Mechanics clamp a hot coil with two thumbscrews, and I want a grip for the M5 x 30 hexagon bolt that does the clamping. The bolt's head is 8 mm across flats and 3.5 mm high. Fingers must reach 0.5 N m without a tool, and the grip must never turn or pull off the bolt.

Take the underside of the bolt's head as zero, with the bolt pointing down. The tool's nose lies 12 mm below at the closest, and a flange stands 15.5 mm to one side of the bolt's axis. The tool's width limit allows 19 mm above zero. The bolt gets warm from the copper that it presses on, and hands may be oily. Two go on each tool, so 6,000 a year.

Warm metal would soften a cheap thermoplastic round the head, so the grip is bakelite, which doesn't melt. It is compression moulded over the bolt. The hexagon then takes the torque, and 3 mm of material under the head stops the grip from pulling off.

At 20 mm diameter, 0.5 N m needs 25 N from thumb and finger, which is comfortable. The rim clears the flange by 5.5 mm. The body runs from 3 mm below zero to 12.5 mm above, which stays inside the width limit and leaves 9 mm of cover over the bolt's head.

Below, it narrows to an 11 mm neck. Sixteen flutes, about 0.65 mm deep, give oily fingers a hold, and they taper so that the part leaves the mould. The top is domed, and the mould parts at the crown's rim.

The model, in CadQuery:

```python
"""Knob."""

import math

import cadquery as cq

BOLT_L, KNOB_D, KNOB_NECK, KNOB_Z, KNOB_FLUTES = 30, 20, 11, (-3, 3.5, 9.5, 12.5), 16  # z of neck, band, crown and top from the bolt's head


def knob_outside():
    neck, band, crown, top = KNOB_Z
    dome_r = ((KNOB_D / 2) ** 2 + (top - crown) ** 2) / (2 * (top - crown))
    half = math.asin(KNOB_D / 2 / dome_r) / 2
    knob = (
        cq.Workplane("XZ")
        .moveTo(0, top)
        .lineTo(0, neck)
        .lineTo(KNOB_NECK / 2, neck)
        .lineTo(KNOB_D / 2 - 0.2, band)
        .lineTo(KNOB_D / 2, crown)
        .threePointArc((dome_r * math.sin(half), top - dome_r * (1 - math.cos(half))), (0, top))
        .close()
        .revolve(360, (0, 0), (0, 1))
    )
    flute = cq.Solid.makeCone(1.6, 1.2, top - neck)
    flutes = (
        cq.Workplane("XY", origin=(0, 0, neck))
        .polarArray(KNOB_D / 2 + 0.6, 0, 360, KNOB_FLUTES)
        .eachpoint(lambda loc: flute.moved(loc))
    )
    return knob.cut(flutes)


def make_thumb_bolt():
    head = cq.Workplane("XY").polygon(6, 8 / math.cos(math.pi / 6)).extrude(3.5)
    shank = cq.Workplane("XY").circle(2.5).extrude(-BOLT_L)
    return head.union(shank)


result = knob_outside().cut(make_thumb_bolt())
```
